In a robot joint, a ball bearing of 25 × 37 × 7 mm sits in an aluminium wall, flush with the wall's rear face. A lip stops its outer ring at the front. Gear thrust of up to 209 N pushes it rearward; your part must hold the outer ring there without touching the inner one.

Depths are from the wall's rear face, backward. A shaft shoulder of 28.5 mm diameter turns inside. The motor's windings start at 1 mm and leave a 53.6 mm bore; the rotor starts at 6 mm. The wall is 8 mm thick and solid from the bearing's seat out to 66 mm. Its front can be reached until the gear goes on, but nothing may stand proud of it. The motor side can't be reached with a driver once the stator is in. Three joints per robot, 300 parts a year.

A flat ring does this, held by screws from the front, where a driver reaches. The ring itself carries the threads, so no nuts or heads take up room beside the rotor.

Its bore is 33 mm: it laps the bearing's outer ring by 2 mm and clears the turning shoulder by 2.25 mm. At 51 mm outside it stays 1.3 mm inside the windings. It is 2.5 mm thick, which leaves 3.5 mm to the rotor.

Three M2.5 screws on a 45 mm circle share 209 N, 70 N each, so a thread 2.5 mm long in steel is plenty. Their heads can be sunk in the 8 mm wall.

DC01 sheet is cut by laser, then drilled and tapped in a jig. Zinc plating keeps rust out of the motor.

The part in CadQuery (millimetres):

```python
"""Retainer 6805. Holds the front bearing's outer ring against the gear's rearward thrust (209 N at most), so that this bearing locates the rotor both ways. The ring's z is 0 at the wall's rear face and negative backward."""

import cadquery as cq

bearing = (6805, 25, 37, 7, 28.5, 33)  # rotor bearings: number, bore, outside, width, shoulder, lip
retainer = (51, 2.5)  # of the front bearing: diameter, thickness
retainer_screws = (45, 3, 2.5, 8)  # circle, count, thread, length

result = (
    cq.Workplane("XY")
    .circle(retainer[0] / 2)
    .circle(bearing[5] / 2)
    .extrude(-retainer[1])
    # half a step off the x axis
    .polarArray(retainer_screws[0] / 2, 180 / retainer_screws[1], 360, retainer_screws[1])
    .hole(retainer_screws[2])
)
```
